- The astronaut's backpack is also the closed chamber of a toy's loudspeaker. It must be airtight apart from the cone.
- Datum: the middle of the torso's back, distances measured aft. The back is nearly flat, leans aft by about 0.02 mm per mm downwards, and curves away slightly towards its sides.
- Speaker: 36 mm rim, 2.6 thick; 14 deep overall with a 22 mm magnet; 22 g; faces aft.
- On its rim lies a foam ring, 2 mm thick, to be squeezed to 1.3.
- Its lead leaves the chamber by a 2 mm hole in the torso's back, 14 mm above the middle, which is stopped with glue round the lead.
- Grille: 43 x 39, corners 3, 1.6 thick, inner face at 15.8. Four 3.8 mm legs, widening slightly aft, run from it to the torso at 19.3 either side and 10.8 above and below the middle. Screws from inside the torso pull on them.
- The arms swing past 34 mm either side of the middle.
- Indoor use, handled by children. 60,000 a year.

The depth comes from the speaker. Behind its rim it needs 11.4 mm, so I put the seat at 11.9, which leaves 0.5 mm between magnet and torso at the middle. Because the back leans, only about 0.25 mm is left at the magnet's lower edge, 11 mm further down; a speaker that much over its depth would touch there. Rim and squeezed foam then end exactly at the grille's inner face.

It is one open box in grey ABS, injection moulded, 50 x 51.4 mm with 1.6 mm walls. Its front edge follows the torso's curve with 0.05 mm to spare, so a bead of glue closes it all round. A second bead seals the speaker's rim on a ledge with a 33 mm opening. Behind that ledge lie about 47 x 48 x 10.5 mm, or 24 cm³, less the speaker's own bulk.

The grille's legs would pierce the chamber. Each runs in a sleeve of its own with a 4.1 mm bore, its foot glued to the torso too, and so stays outside the air volume. The grille sits 0.8 mm deep in a recess with 0.15 mm of play a side. A raised plate decorates each flank.

CAD program (CadQuery, mm):

```python
"""Backpack. The speaker's closed chamber: a bead of glue seals it to the torso's back, another the speaker's rim.
+y is aft and +z is up; the brief's datum, the middle of the torso's back, lies at y = 27.8, z = 89.3."""

import math
import cadquery as cq

DRAFT = 1.0
RIB_DRAFT = 0.6
PLAY = 0.15  # a side, between mouldings that nest
BIG_BOSS = 4.0
HEM_Z = 59
TORSO_TOP = 120.2
TORSO_PROFILE = [(-35.4, 55), (-34.6, 70), (-33.6, 86), (-32.5, 96), (-30.7, 104), (-28.3, 110), (-25.7, 114), (-21.6, 117.5), (-16.5, 119.5), (-9, 120.2),
                 (0, 120.2), (10, 120.2), (18, 120.2), (23, 120.1), (26, 119.2), (27.2, 116.5), (27.4, 110), (27.8, 90), (28.6, 55)]
TORSO_ROWS = [(0, 0, 0, 0, 0), (13, 0.6, 0, 0.3, 4), (21, 1.8, 0, 0.9, 9), (26, 3.1, 0.1, 1.8, 17), (30, 5, 0.6, 3.7, 30), (32.5, 7.2, 1.6, 6.5, 48), (33.9, 9.4, 2.9, 9.8, 68), (34.4, 11.5, 4.2, 13, 84)]
PACK_Z, PACK_SIZE, PACK_REAR, PACK_R, PACK_WALL = 89.3, (50, 51.4), 44.4, 4.5, 1.6
PACK_PLATE = [(20, 19.9), (38.4, 19.9), (38.4, 10.5), (36.4, 8.2), (36.4, -8.2), (38.4, -10.5), (38.4, -19.9), (20, -19.9)]  # raised plate on each side (y, z)
GRILLE_SIZE, GRILLE_R, GRILLE_Y = (43, 39), 3, (43.6, 45.2)  # on the backpack's rear face
SPEAKER_D = 36
SPEAKER_SEAT = 39.7
PACK_SCREW = (19.3, 10.8)
AFT = cq.Vector(0, 1, 0)
SIDES = (1, -1)
FAR = 200


def sin(degrees):
    return math.sin(math.radians(degrees))


def cos(degrees):
    return math.cos(math.radians(degrees))


def tan(degrees):
    return math.tan(math.radians(degrees))


def boss(tip, d, length, draft=RIB_DRAFT):
    """A drafted post or core pin, d across at its tip, which widens aft toward its root."""
    return cq.Solid.makeCone(d / 2, d / 2 + length * tan(draft), length, cq.Vector(*tip), AFT)


def rounded(y, size, r, inset=0):
    """A rounded rectangle, drawn in all round by inset."""
    outline = (
        cq.Sketch()
        .rect(size[0] - 2 * inset, size[1] - 2 * inset)
        .vertices()
        .fillet(max(r - inset, 0.3))
    )
    return cq.Workplane(cq.Plane((0, y, PACK_Z), (-1, 0, 0), (0, 1, 0))).placeSketch(outline)


def faired(rows, count, step):
    """count rows at even steps, on curves through the given rows that never overshoot them."""
    steps = [step(a, b) for a, b in zip(rows, rows[1:])]
    rates = [[(v - u) / h for u, v in zip(a, b)] for a, b, h in zip(rows, rows[1:], steps)]
    slopes = [rates[0], *([2 * p * q / (p + q) if p * q > 0 else 0 for p, q in zip(a, b)] for a, b in zip(rates, rates[1:])), rates[-1]]
    out = []
    for i in range(count):
        s, k = i * sum(steps) / (count - 1), 0
        while k < len(steps) - 1 and s > steps[k]:
            s, k = s - steps[k], k + 1
        t, h = s / steps[k], steps[k]
        out.append([(1 + 2 * t) * (1 - t) ** 2 * a + t * (1 - t) ** 2 * h * p + t * t * (3 - 2 * t) * b + t * t * (t - 1) * h * q
                    for a, b, p, q in zip(rows[k], rows[k + 1], slopes[k], slopes[k + 1])])
    return out


def torso_skin(inset=0.0):
    profile = [cq.Vector(0, *p) for p in faired(TORSO_PROFILE, 2 * len(TORSO_PROFILE) - 1, lambda a, b: 1)]
    run = [0]
    for a, b in zip(profile, profile[1:]):
        run.append(run[-1] + (b - a).Length)
    rows = [(-x, chest, top, back, -lean) for x, chest, top, back, lean in TORSO_ROWS[:0:-1]] + TORSO_ROWS
    low, sections = profile[0].z, []
    for x, chest, top, back, lean in faired(rows, 27, lambda a, b: math.dist(a[:2], b[:2]) ** 0.8):
        line = [cq.Vector(0, p.y + chest * min(max((5 - p.y) / 21, 0), 1) - back * min(max((p.y - 2) / 21, 0), 1), p.z - top * (p.z - low) / (TORSO_TOP - low)) for p in profile]
        points = []
        for k, p in enumerate(line):
            along = (line[min(k + 1, len(line) - 1)] - p).normalized() if k == 0 else (p - line[k - 1]).normalized()
            along = along + (line[k + 1] - p).normalized() if 0 < k < len(line) - 1 else along
            p = p + along.normalized().cross(cq.Vector(1, 0, 0)) * (inset * cos(lean))
            points.append(cq.Vector(x * (1 - (p.z - HEM_Z) * tan(DRAFT) / TORSO_ROWS[-1][0]) - inset * sin(lean), p.y, p.z))
        sections.append(cq.Wire.assembleEdges([cq.Edge.makeSpline(points, parameters=run), cq.Edge.makeLine(points[-1], points[0])]))
    return cq.Solid.makeLoft(sections)


def pack_skin(inset=0.0):
    return (
        rounded(20, PACK_SIZE, PACK_R, inset - 0.3)
        .extrude(PACK_REAR - inset - 20, taper=DRAFT)
        .faces(">Y")
        .edges()
        .fillet(PACK_R - 1.2 - inset)
    )


PACK_SCREWS = [(side * PACK_SCREW[0], PACK_Z + row * PACK_SCREW[1]) for side in SIDES for row in SIDES]

half = PACK_SIZE[0] / 2 + 0.5
flare = half + 20 * tan(DRAFT)
plates = (
    cq.Workplane("YZ", origin=(-30, 0, PACK_Z))
    .polyline([(y, z + math.copysign((38.4 - y) * tan(DRAFT), z) * (y < 30)) for y, z in PACK_PLATE[::-1]])
    .close()
    .extrude(60)
    .edges("|X")
    .edges(">Y")
    .edges(">Z or <Z")
    .fillet(2.2)
    .intersect(
        cq.Workplane("XY")
        .polyline([(-flare, 20), (flare, 20), (half, 40), (-half, 40)])
        .close()
        .extrude(FAR)
    )
)

room = (
    pack_skin(PACK_WALL)
    .cut(cq.Workplane("XY", origin=(0, GRILLE_Y[0] - 1.4, PACK_Z)).box(FAR, FAR, FAR, centered=(True, False, True)))
    .cut(boss((0, SPEAKER_SEAT - 1.4, PACK_Z), SPEAKER_D + 2.8, 6, DRAFT))
)
for x, z in PACK_SCREWS:
    room = room.cut(boss((x, 24, z), BIG_BOSS + 2, 20))  # sleeves keep the grille's legs out of the chamber

pack = (
    pack_skin()
    .union(plates)
    .cut(room)
    .cut(torso_skin(-0.05))
    .cut(rounded(GRILLE_Y[0], GRILLE_SIZE, GRILLE_R, -PLAY).extrude(2))
    .cut(boss((0, SPEAKER_SEAT, PACK_Z), SPEAKER_D + 0.3, 5, DRAFT))
    .cut(cq.Workplane("XZ", origin=(0, SPEAKER_SEAT, PACK_Z)).circle((SPEAKER_D - 3) / 2).extrude(2))
)
for x, z in PACK_SCREWS:
    pack = pack.cut(boss((x, 24, z), BIG_BOSS + 0.1, 21))

result = pack
```
